Round the camera in a toy quadcopter's nose sits a bright trim ring, which hides the gap and keeps the lens off the table when the folded craft rests on its nose. Taking the nose's outer face as datum, the seat is a cone 10.4 mm across at the face, narrowing by 26° a side through a 1 mm wall, and the camera's 6.0 mm barrel passes through its centre and ends 0.2 mm in front, with an 8 mm square body behind the wall. It carries no load beyond a light knock, and 200,000 are used a year.

The cone centres the ring and gives glue a face to hold, so no clips are needed in a 1 mm wall. The ring fills the seat's depth and no more, because the camera's body lies right behind it.

Its front stands 0.4 mm proud of the nose, which is 0.2 mm beyond the barrel, so the ring touches a table before the lens does. The bore is 6.06 mm, a close running fit on the barrel. The front edges have 0.1 mm chamfers, and a fine groove runs 0.6 mm inside the rim.

ABS, injection moulded face up and parted at the top of the cone, takes paint and glue well. The face is painted silver and the cone is masked, so that the glue holds on bare plastic.

The part in build123d (millimetres):

```python
"""Lens ring. Its z axis looks out of the nose, whose face is at z = 0."""

from math import radians, tan
from build123d import *

NOSE_LEAN = 24
NOSE_WALL = 1.0
RING_D = 10.4
RING_PROUD = 0.4
BARREL_D = 6


def ring_r(height):
    return RING_D / 2 + height * tan(radians(NOSE_LEAN + 2))


front, bore = RING_PROUD, BARREL_D / 2 + 0.03
with BuildPart() as part:
    with BuildSketch(Plane.XZ) as ring:
        Polygon((bore, -NOSE_WALL), (ring_r(-NOSE_WALL), -NOSE_WALL), (RING_D / 2, 0), (RING_D / 2, front), (bore, front), align=None)
        chamfer(ring.vertices().group_by(Axis.Y)[-1], 0.1)
        with Locations((RING_D / 2 - 0.6, front)):
            Circle(0.12, mode=Mode.SUBTRACT)
    revolve(axis=Axis.Z)

result = part.part
```
